Between two rows of keys on a dark, glossy control face runs a bright line, which this part provides. The face is 2.5 mm thick. Taking the line's centre as datum, the upper keys begin 2.3 mm above it and the lower ones end 6.6 mm below. Round knob surrounds limit it to 37.3 mm on each side. Behind the face, light shafts start 1.7 mm below the line, and tabs of the upper keys come down to 1.3 mm above it at 22.3 to 25.7 mm and 31.8 to 35.2 mm from the middle, on both sides. A rocking key's bearing fills the middle 3.5 mm each way. Fingers wipe over the line daily, so it must not lift or catch. One goes into each panel, 60,000 a year.

Only looks and a firm hold matter here, so plated PC-ABS does, and the fixing stays behind the face. The studs are masked from the plating, as a metal skin would not melt into a sound head. The bar is 73 mm long, which leaves 0.8 mm to each knob surround. It is 2.2 mm wide and 1.4 mm high, with its long upper edges rounded to 0.9 mm so that a finger slides over it.

Four 1.8 mm studs pass through the face and are melted down to heads 2.8 mm across and 0.9 mm high. They stand 9.6 and 28.8 mm from the middle. The outer heads thus sit between the keys' tabs with about 1.6 mm to spare, and the inner ones clear the rocking key's bearing. The heads reach 1.4 mm below the line's centre, just short of the light shafts; that 0.3 mm is the tightest place. Heads 3.2 mm across would leave only 0.1 mm, which is too little: in the face's 2.05 mm holes the studs can sit 0.12 mm low, and a head that lands on a shaft holds the face up. The studs are moulded 4.9 mm long to fill the heads; the model below shows them melted down, as fitted.

Equal spacing of 19.2 mm holds the slim bar flat along its length. It is gated at one end.

The model, in CadQuery:

```python
"""Key bar."""

import math

import cadquery as cq

DRAFT = 0.6
STUD, STUD_HEAD = 1.8, (2.8, 0.9)  # hot-staked studs, moulded 4.9 long: diameter, then the head's diameter and height
FACE_T = 2.5
KEY_BAR = (73, 2.2, 1.4)
KEY_BAR_STUDS = (-28.8, -9.6, 9.6, 28.8)


def stud(wall):
    """Passes through a wall; it is moulded long, and its end is melted down to a head."""
    d, h = STUD_HEAD
    slope = math.tan(math.radians(DRAFT))
    return (
        cq.Workplane("XZ")
        .polyline(
            [
                (0, 0),
                (STUD / 2, 0),
                (STUD / 2 - wall * slope, -wall),
                (d / 2, -wall),
                (d / 2 - h * slope, -wall - h),
                (0, -wall - h),
            ]
        )
        .close()
        .revolve(360, (0, 0, 0), (0, 1, 0))
    )


def bright_bar(length, w, h):
    """A strip with a rounded top."""
    return (
        cq.Workplane("XY")
        .box(length, w, h, centered=(True, True, False))
        .faces(">Z")
        .edges("|X")
        .fillet(min(w / 2, h) - 0.2)
    )


bar = bright_bar(*KEY_BAR)
for x in KEY_BAR_STUDS:
    bar = bar.union(stud(FACE_T).translate((x, 0, 0)))

result = bar
```
